In a robot's elbow, the motor and the reducer sit on opposite sides of the forearm. This part joins them. Datum: the motor's flange face, z toward the reducer.

- Motor shaft: a 24 mm bore, open from z = -21 to 20, with an 8 mm keyway. A set screw presses on the key at z = 10.
- Reducer: three planet gears of module 1.5 with 66 teeth, 63 mm off the axis, from z = 163 to 178.
- A lip seal for 32 mm at z = 134 to 141 keeps the reducer's oil in. It is already fitted when this part goes through it from the motor's side.
- A turning tube passes 27 mm from the axis.
- Torque: 27 Nm steady, 72 Nm peak, at 3,200 rpm.
- No bearing of its own.
- 1,500 a year.

The planets' centre distance fixes 18 teeth of module 1.5, with a tip diameter of 30 mm. The seal's lip is about 31 mm wide until the 32 mm shank stretches it, so the teeth pass it without cutting it, with 0.5 mm to spare all round.

At 72 Nm, the three planets share 5.3 kN at the pitch circle. That puts about 260 MPa on each tooth's root, so the gear is case-hardened 16MnCr5. The hard surface also suits the seal, which runs on a ground 32 mm shank. It clears the tube by 11 mm.

Between shank and teeth is a neck of 22 mm, 16 mm long. It lies below the tooth roots and lets the hob run out. It is also the thinnest round section, at 34 MPa in torsion.

The teeth are 19 mm long and overlap the planets at both ends. The other end is a 40 mm plug, a push fit in the motor shaft, with a seat for an 8 x 7 x 32 key. The three planets centre the free end.

CAD program (CadQuery, mm):

```python
"""Long pinion."""

import math
import cadquery as cq


def polar(r, angle):
    return r * math.cos(math.radians(angle)), r * math.sin(math.radians(angle))


GEAR_M, PINION_Z, BACKLASH = 1.5, 18, 0.08
PLANET_Z = (-52, -37)
PINION_D = 24
PINION_PLUG = (-20, 20)
MAIN_KEY = (8, 7, 32, 4)
A3_GEAR_Y = -115
A3_MOTOR_Y = 100
LONG_PINION_REACH = A3_MOTOR_Y - A3_GEAR_Y + PLANET_Z[1] + 1


def involute(module, teeth, backlash, height=1.0):
    """A flank from root to tip, as (radius, half the tooth's angle)."""
    r, roll, pressure = module * teeth / 2, lambda a: math.tan(a) - a, math.radians(20)
    base, root = r * math.cos(pressure), r - 1.25 * height * module
    start = max(base, root)
    radii = [root] * (root < base) + [start + (r + height * module - start) * k / 4 for k in range(0, 5, 1 if teeth < 40 else 2)]
    return [(q, (math.pi * module / 2 - backlash) / (2 * r) + roll(pressure) - roll(math.acos(min(1, base / q)))) for q in radii]


def gear_outline(teeth, module=GEAR_M, backlash=BACKLASH):
    """A spur gear's or a spline's section, with a tooth on +x."""
    flank = involute(module, teeth, backlash)
    tooth = [(q, -a) for q, a in flank] + flank[::-1]
    return [polar(q, 360 * k / teeth + math.degrees(a)) for k in range(teeth) for q, a in tooth]


FIT = 0.01  # the plug's diameter is twice this under its nominal size
PINION_FACE = 19


def pinion_outline(reach):
    """Half section of the plug for the motor's shaft, the shank for the lip seal, and a neck where the hob runs out."""
    neck, teeth = reach - PINION_FACE - 16, reach - PINION_FACE
    plug = PINION_D / 2 - FIT  # g6, a push fit
    bottom, shoulder = PINION_PLUG
    return [
        (0, bottom),
        (plug - 1, bottom),
        (plug, bottom + 1),
        (plug, shoulder),
        (16, shoulder),
        (16, neck - 1),
        (15, neck),
        (11, neck),
        (11, teeth),
        (0, teeth),
    ]


reach = LONG_PINION_REACH

shaft = cq.Workplane("XZ").polyline(pinion_outline(reach)).close().revolve(360, (0, 0, 0), (0, 1, 0))

teeth = (
    cq.Workplane("XY", origin=(0, 0, reach - PINION_FACE))
    .polyline(gear_outline(PINION_Z))
    .close()
    .extrude(PINION_FACE)
)

# The floor of the keyseat is on the +x side of the shaft.
key_w, key_h, key_length, key_depth = MAIN_KEY
key_plane = cq.Plane(origin=(PINION_D / 2 - key_depth, 0, 0), xDir=(0, 0, 1), normal=(1, 0, 0))
key = cq.Workplane(key_plane).slot2D(key_length, key_w).extrude(key_h)

result = shaft.union(teeth).cut(key)
```
